- Hold-to-run control under a floor scrubber's handle, pulled up by the fingers. One for each hand: 4,000 a year.
- Datum: its pivot, a 4 mm knurled pin, 20 mm long, between two steel ears 14.6 mm apart.
- The handle is a 38 mm round bar, its axis 42 mm above the pivot, running from 53 to 178 mm outboard.
- On the way there, the part passes a 24 mm hole in the console's wall, centred 4 mm above the pivot.
- A steel base lies 10 mm below the pivot. On it stand a switch, 33 mm inboard, whose plunger stands 5 mm above the base and must go down at least 3 mm, and a return spring, 16 mm inboard, 7 mm across and 13 mm long when fitted.
- The spring pushes with 10 N at rest. Holding the control must take less than 10 N.
- Wet hands, knocks.

It is a rocker: fingers lift the long outer end, and the short inner end presses the switch. A pull of 6.8 degrees moves the switch end down 3.9 mm and brings the tip up against the handle, which stops it just as the inner end reaches the base. The spring is squeezed to about 14.5 N, and at 16 mm from the pivot it asks only 3.6 N of a finger 65 mm out.

I injection mould it in PA6 with 30% glass, stiff over its 166 mm and tough when knocked. It is 14 mm wide, 0.3 mm clear of each ear, and passes the wall's hole. The underside is hollow, with side walls of 2.7 mm and a roof of about 3 mm that the spring bears on. Over the switch the hollow opens upward instead, leaving a flat floor for the plunger.

Two heels outboard of the pivot rest on the base as the return stop. The walls widen to 17 mm eyes round the pivot, which is reamed to 3.97 mm to grip the pin.

CAD program (FreeCAD, mm):

```python
"""Trigger."""

import FreeCAD as App
import Part
from FreeCAD import Vector
from math import radians, sin, tan

TRIGGER_Y = 55
TRIGGER_DROP = 42
TRIGGER_BASE = 52
TRIGGER_EYE_R = 8.5


def outline(corners):
    """A face through corners (u, v, radius)."""
    points = [Vector(0, u, v) for u, v, _ in corners]
    arcs = []
    for i, corner in enumerate(points):
        radius = corners[i][2]
        before = (points[i - 1] - corner).normalize()
        after = (points[(i + 1) % len(points)] - corner).normalize()
        half = before.getAngle(after) / 2
        reach = radius / tan(half)
        middle = corner + (before + after).normalize() * (radius / sin(half) - radius)
        arcs.append((corner + before * reach, middle, corner + after * reach))

    edges = []
    for i, arc in enumerate(arcs):
        edges.append(Part.LineSegment(arcs[i - 1][2], arc[0]).toShape())
        edges.append(Part.Arc(*arc).toShape())
    return Part.Face(Part.Wire(edges))


def prism(face, start, end):
    return face.translated(Vector(start, 0, 0)).extrude(Vector(end - start, 0, 0))


def wedge(x, y, z, draft=1):
    """A block that narrows from its first z to its second."""
    height = abs(z[1] - z[0])
    lean = height * tan(radians(draft))
    width, length = x[1] - x[0], y[1] - y[0]
    block = Part.makeWedge(
        -width / 2, 0, -length / 2, lean - length / 2, lean - width / 2,
        width / 2, height, length / 2, length / 2 - lean, width / 2 - lean,
    )
    block.rotate(Vector(0, 0, 0), Vector(1, 0, 0), 90 if z[1] > z[0] else -90)
    block.translate(Vector((x[0] + x[1]) / 2, (y[0] + y[1]) / 2, z[0]))
    return block


def make_trigger():
    """About its pivot: y runs out under the handle, z toward it."""
    inner, tip, heel = 12 - TRIGGER_Y, 178 - TRIGGER_Y, TRIGGER_DROP - TRIGGER_BASE
    back = [(tip, 9, 2), (tip - 28, 4, 60), (60, 6, 60), (inner, 6, 1)]
    side = outline([*back, (inner, -5, 0.5), (tip - 20, -5, 20), (tip, 0, 2)])
    trigger = prism(side, -7, 7).common(wedge((-7, 7), (inner - 1, tip + 1), (-5, 10)))
    added = [wedge(x, (14, 24), (-5, heel)) for x in ((-7, -4.3), (4.3, 7))]

    eye = Part.makeCylinder(TRIGGER_EYE_R, 14, Vector(-7, 0, 0), Vector(1, 0, 0))  # both side walls widen round the pivot
    eye.rotate(Vector(0, 0, 0), Vector(1, 0, 0), 90)  # keeps the seam inside the walls
    for x in ((-7, -4.3), (4.3, 7)):
        for z in (-10, 10):
            added.append(eye.common(wedge(x, (-10, 10), (-5, z))))
    trigger = trigger.multiFuse(added)

    hollow = outline([(tip - 2.7, -6, 1), (tip - 3, 5, 1), (tip - 28, 1.2, 60), (60, 3, 60), (inner + 17, 3, 1), (inner + 16.7, -6, 1)])
    trigger = trigger.cut(prism(hollow, -5, 5).common(wedge((-4.3, 4.3), (inner, tip), (-5, 6))))
    trigger = trigger.cut(wedge((-4.3, 4.3), (inner + 2.7, inner + 14), (6, -2.3)))

    trigger = trigger.cut(Part.makeCylinder(3.97 / 2, 16, Vector(-8, 0, 0), Vector(1, 0, 0)))
    return trigger.removeSplitter()


result = make_trigger()
Part.show(result)
```
